- Closes the input side of a hollow robot reducer, holds its oil and carries the motor. 300 a year.
- Datum: the mounting face on the robot's link, z toward the reducer.
- Link: 169 mm bore; eleven M8 screws, every 30° on a 184 mm circle but none at the motor, pass through to it.
- Reducer: 159.88 mm spigot, 200 mm flange seated at z 8, three M4 closing screws on the same circle, at 135°, 225° and 315° from the motor.
- Inside, a 100 mm steel gear turns between z −17 and −5.
- Motor: axis 57.5 mm off centre, seat at z −36, 36 mm spigot, two M6 screws 44 mm from its axis, 110° to each side of the outward direction; its pinion meshes with the gear.
- A 32 mm cable tube turns in the middle and passes out through the case.
- Earth: two wires end in lugs on the underside, each under an M3 × 5 screw of its own, 58 mm from the middle on the side away from the motor and 10 mm apart.
- Works upright, with the motor hanging down and oil filled through the reducer from above, or lying on its side, where this piece must allow filling too; oil must be drained in both.
- Peak motor torque 11.5 N·m on a 17 mm pinion.

What matters most is the 57.5 mm between motor and gear. The gears are steel, and in an aluminium case that distance would grow about 0.03 mm more over 50 K, which opens the mesh. So the case is ductile iron, sand-cast as a dish, then turned on both sides and bored.

An 8 mm flange is clamped between link and reducer by the M8 screws. Below it the wall fills the link's 169 mm bore, and the 159.92 mm inside takes the reducer's spigot. That spigot measures 159.88 mm, so in a plain 160 mm bore the gear could sit 0.06 mm off centre, twice what the iron saves; 159.92 mm leaves 0.02 mm. The floor lies from z −36 to −20, 3 mm under the gear.

Its 16 mm let the motor's M6 threads end blind, so no oil follows them. The floor also holds the motor's spigot and O-ring, and a 42 mm seat for the lip seal on the cable tube.

Two M8 × 1 plug holes lie at 73 mm radius, at 40° and 180° from the motor. With the unit on its side and the motor down, one is low and one high, for draining and filling. The low one leaves a pool 20 mm deep, about 35 cm³, which must be sucked out through it with a thin hose. Upright, both lie at the bottom and drain it, but for about 10 cm³ round the motor's shaft, which runs out when the motor is taken off.

CAD program (CadQuery, mm):

```python
"""Large gear case."""

import math
import cadquery as cq

CHAMFER = 0.5
FIT, WIDE_FIT = 0.04, 0.12  # play of the reducer's spigot in its bore; what comes off a large spigot
PITCH = {3: 0.5, 6: 1}
CORD_GROOVE = (1.2, 2)
EARTH_DEPTH, EARTH_PAIR = 5.3, (-5, 5)  # of a lug's thread; the wire that arrives and the one that goes on each have a lug and a screw of their own

# The motor
MODULE, PINION_TEETH = 1, 17
MOTOR_SPIGOT = 36
MOTOR_SCREW = (6, 16, 44)  # thread, length, radius
EAR_THICKNESS = 8
MOTOR_EARS = (110, 250)

# The unit
SPIGOT_D = 160
FLANGE_D = 200
GEAR_TEETH = 98  # of the centre gear
CASE_D = 169
CASE_FLANGE = 8
FLOOR = (-36, -20)
TUBE_D = 32
TUBE_SEAL = (32, 42, 7)
PLUGS = (73, (40, 180))  # radius, angles
EARTH_R = 58
MOUNT_R = 92
MOUNT_ANGLES, CASE_SCREW_ANGLES = tuple(range(30, 360, 30)), (135, 225, 315)
DISTANCE = MODULE * (PINION_TEETH + GEAR_TEETH) / 2


def polar(radius, angle):
    return radius * math.cos(math.radians(angle)), radius * math.sin(math.radians(angle))


def around(radius, angles):
    return [polar(radius, angle) for angle in angles]


def below(x, z):
    """A workplane that faces down."""
    return cq.Workplane(cq.Plane(origin=(x, 0, z), xDir=(1, 0, 0), normal=(0, 0, -1)))


def tapped(d, depth):
    """A blind thread with its core hole, down from z = 0."""
    core = d - PITCH[d]
    drilled = depth + 3 * PITCH[d]
    return (
        cq.Workplane("XZ")
        .polyline([(0, 0), (d / 2, 0), (d / 2, -depth), (core / 2, -depth), (core / 2, -drilled), (0, -drilled - 0.3 * core)])
        .close()
        .revolve(360, (0, 0, 0), (0, 1, 0))
        .val()
    )


c = CHAMFER
bottom, floor = FLOOR
outer, rim = (CASE_D - WIDE_FIT) / 2, FLANGE_D / 2
tube, seal = (TUBE_D + 3) / 2, TUBE_SEAL[1] / 2
seal_z = floor - TUBE_SEAL[2]
bore = (SPIGOT_D - WIDE_FIT + FIT) / 2  # the last bore centres the gear

case = (
    cq.Workplane("XZ")
    .polyline([
        (outer - c, bottom), (outer, bottom + c),
        (outer, 0),
        (rim - c, 0), (rim, c),
        (rim, CASE_FLANGE - c), (rim - c, CASE_FLANGE),
        (bore + c, CASE_FLANGE), (bore, CASE_FLANGE - c),
        (bore, floor),
        (seal + c, floor), (seal, floor - c),
        (seal, seal_z),
        (tube + c, seal_z), (tube, seal_z - c),
        (tube, bottom + c), (tube + c, bottom),
    ])
    .close()
    .revolve(360, (0, 0, 0), (0, 1, 0))
)

# Blind threads for the motor, its spigot and O-ring
motor_thread = tapped(MOTOR_SCREW[0], MOTOR_SCREW[1] - EAR_THICKNESS + 1.7 * PITCH[MOTOR_SCREW[0]])
motor = below(DISTANCE, bottom)
case = (
    case.copyWorkplane(motor)
    .pushPoints(around(MOTOR_SCREW[2], MOTOR_EARS))
    .cutEach(lambda loc: motor_thread.moved(loc), True)
)
case = case.copyWorkplane(motor).pushPoints([(0, 0)]).cboreHole(MOTOR_SPIGOT, MOTOR_SPIGOT + 2 * CORD_GROOVE[1], CORD_GROOVE[0])

# Oil plugs, the earth screws
earth_thread = tapped(3, EARTH_DEPTH)
case = case.copyWorkplane(below(0, bottom)).pushPoints(around(*PLUGS)).hole(8)
case = (
    case.copyWorkplane(below(0, bottom))
    .pushPoints([(-EARTH_R, y) for y in EARTH_PAIR])
    .cutEach(lambda loc: earth_thread.moved(loc), True)
)

# The screws into the link, and those that close the unit
flange = cq.Workplane("XY", origin=(0, 0, CASE_FLANGE))
case = case.copyWorkplane(flange).pushPoints(around(MOUNT_R, MOUNT_ANGLES)).hole(9)
case = case.copyWorkplane(flange).pushPoints(around(MOUNT_R, CASE_SCREW_ANGLES)).hole(4)

result = case
```
